Upper arm of a posable toy robot, one on each side, 200,000 a year. A child turns it all round; it must stay put and not work its way off.

Datum: the shoulder's axis at the torso's round bearing land, z outward.

- The torso offers a hollow pivot, 10 mm across, tapering 0.5° a side, 9.5 mm long. A groove 0.28 mm deep has its floor from z = 1.25 to 1.75 mm, with flanks of 30° on the torso's side and 55° outside.
- The forearm plugs on a stud at z = 31 mm, 10 mm across and 4 mm high.
- Mudguards pass 20 mm from the axis, out to z = 18.8 mm.
- The arm's weight turns it with up to 6 N·mm.
- It must also plug onto 2 x 2 studs at 16 mm pitch.
- Assembly and removal are by hand.

Friction has to hold the pose, so the pivot runs in a tube that grips it with 0.06 mm interference. The tube is slit 11 mm deep, further than the pivot's 9.5 mm, so it springs along the whole fit. I estimate 60 N·mm of friction against the 6 needed, to be tested. Two of the fingers between the slits carry beads that snap into the groove, so turning cannot walk the arm off.

The 2 x 2 studs call for a square flange, 31.8 mm wide and 8 mm high, with ribs inside. Its rounded corners sweep 19.2 mm, inside the 20 mm allowed.

From there a cone with a 1.2 mm wall narrows from 26.4 to 15.8 mm, and the forearm's stud stands on its tip. This shape draws along its axis from an ABS mould. A blade behind each beaded finger withdraws first, which gives the finger room to spring off the core.

The part in CadQuery (millimetres):

```python
"""Cone."""

import math
import cadquery as cq

PITCH = 16
PLATE = 8  # height of a plate
GAP = 0.2  # between neighbouring blocks
CORNER = (PITCH - GAP) / 2
WALL = 1.5
EDGE = 0.6  # radius of the blend between cone and flange
SOFT_EDGE = 1  # radius of the upper edges of the flange and the cone
DRAFT = 0.5
LEAN = math.tan(math.radians(DRAFT))
STUD_D, STUD_H, STUD_BORE, STUD_EDGE = 10, 4, 8, 0.3
TIGHT = 0.07  # interference on a stud's diameter; the moulds hold gripping faces to 0.02
ROUND_TIGHT = 0.06  # the same in round sockets, which give less than a brick's walls
GRIP, ROUND_GRIP = (STUD_D - TIGHT) / 2, (STUD_D - ROUND_TIGHT) / 2
RIB = 1.1  # ribs, webs and tubes under a block
LEAD_IN = 0.3
LAND, STUD_TAPER = 2.8, 0.05  # so far up, studs and what grips them are straight; then they narrow
BEAD, BEAD_Z, BEAD_FLANKS = 0.25, (1.3, 1.7), (30, 55)  # the cone's catch: height, its crest from the mouth, degrees going on and coming off
FINGER_W, FINGER_L, SLIT = 4.4, 11, 1
CONE_L, CONE_ROOT, CONE_TIP, CONE_WALL = 31, 26.4, 15.8, 1.2


def prism(nx, ny, height, inset=0):
    """A block's plan drawn up with draft: its outside or, inset, its room."""
    w, d = (n * PITCH - GAP - 2 * inset for n in (nx, ny))
    plan = cq.Sketch().rect(w, d).vertices().fillet(CORNER - inset)
    return cq.Workplane("XY").placeSketch(plan).extrude(height, taper=DRAFT)


def stud():
    return (
        cq.Workplane("XZ")
        .polyline([
            (STUD_BORE / 2 - 2 * STUD_H * LEAN, 0),
            (STUD_D / 2, 0),
            (STUD_D / 2, LAND),
            (STUD_D / 2 - STUD_TAPER, STUD_H),
            (STUD_BORE / 2, STUD_H),
        ])
        .close()
        .revolve(360, (0, 0), (0, 1))
        .edges(">Z")
        .edges(cq.selectors.RadiusNthSelector(-1))
        .fillet(STUD_EDGE)
    )


def grip_rib(depth, grip=GRIP):
    """A rib from the wall to a stud at the origin, hollowed to bear on its whole width: a lead-in, a straight land, then draft."""
    hollow = (
        cq.Workplane("YZ")
        .polyline([(0, 0), (grip + LEAD_IN, 0), (grip, LEAD_IN), (grip, LAND), (grip - (depth - LAND) * LEAN, depth), (0, depth)])
        .close()
        .revolve(360, (0, 0), (0, 1))
    )
    return web(grip - GAP, CORNER, 0, depth).cut(hollow)


def grip_tube(outer, inner, depth):
    """A tube that grips studs outside or in its bore, at its stated size halfway up their land."""
    flank = [(-LEAD_IN / 3, 0), *[((z - LAND / 2) * LEAN, z) for z in (LEAD_IN, depth)]]
    return (
        cq.Workplane("XZ")
        .polyline([(outer + r, z) for r, z in flank] + [(inner - r, z) for r, z in reversed(flank)])
        .close()
        .revolve(360, (0, 0), (0, 1))
    )


def web(start, end, low, high):
    """A thin rib along x that thickens upward."""
    growth = 2 * (high - low) * LEAN
    return (
        cq.Workplane("XY", origin=((start + end) / 2, 0, low))
        .rect(end - start, RIB)
        .workplane(offset=high - low)
        .rect(end - start + growth, RIB + growth)
        .loft(ruled=True)
    )


def socketed(room, depth):
    """The room under a block of 2 by 2 studs, less the ribs on the walls that grip a stud in each corner."""
    rib = grip_rib(depth)
    corner = rib.union(rib.rotate((0, 0, 0), (0, 0, 1), 90)).translate((PITCH / 2, PITCH / 2, 0))
    for turn in (0, 90, 180, 270):
        room = room.cut(corner.rotate((0, 0, 0), (0, 0, 1), turn))
    return room


def bead(radius):
    """The section of the shoulder's catch as (r, z), standing in from a radius."""
    (low, high), crest = BEAD_Z, radius - BEAD
    on, off = (2 * BEAD / math.tan(math.radians(flank)) for flank in BEAD_FLANKS)
    return [(radius + BEAD, low - on), (crest, low), (crest, high), (radius + BEAD, high + off)]


def shoulder_tube():
    """The cone's bush. It is slit further than the pivot reaches, so that it springs and turns stiffly on it; two fingers carry beads that snap into the pivot's groove"""
    catch = (
        cq.Workplane("XZ")
        .polyline(bead(ROUND_GRIP))
        .close()
        .revolve(360, (0, 0), (0, 1))
        .intersect(cq.Workplane("XY").box(FINGER_W + SLIT, PITCH, FINGER_L, centered=(True, True, False)))
    )
    slit = (
        cq.Sketch()
        .push([(side * (FINGER_W + SLIT) / 2, FINGER_L / 2) for side in (-1, 1)])
        .trapezoid(SLIT + 2 * FINGER_L * LEAN, FINGER_L, 90 - DRAFT)
    )
    slits = cq.Workplane("XZ").placeSketch(slit).extrude(PITCH, both=True)
    return grip_tube(ROUND_GRIP + RIB, ROUND_GRIP, CONE_L).union(catch).cut(slits)


def make_cone():
    """The upper arm. A tube down its middle turns on the torso's pivot"""
    taper = (CONE_ROOT - CONE_TIP) / 2 / (CONE_L - PLATE)
    low, high = PLATE - WALL, CONE_L - 1.5 * WALL
    r_low, r_high = (CONE_ROOT / 2 - CONE_WALL - (z - PLATE) * taper for z in (low, high))
    room = (
        prism(2, 2, low, WALL)
        .union(cq.Workplane(obj=cq.Solid.makeCone(r_low, r_high, high - low, cq.Vector(0, 0, low))))
        .cut(shoulder_tube())
    )
    return (
        prism(2, 2, PLATE)
        .edges(">Z")
        .fillet(SOFT_EDGE)
        .union(cq.Workplane(obj=cq.Solid.makeCone(CONE_ROOT / 2, CONE_TIP / 2, CONE_L - PLATE, cq.Vector(0, 0, PLATE))))
        .edges(">Z")
        .fillet(SOFT_EDGE)
        .edges(cq.selectors.RadiusNthSelector(-1))
        .fillet(EDGE)  # the blend into the flange
        .cut(socketed(room, high + 1))
        .union(stud().translate((0, 0, CONE_L)))
    )


result = make_cone()
```
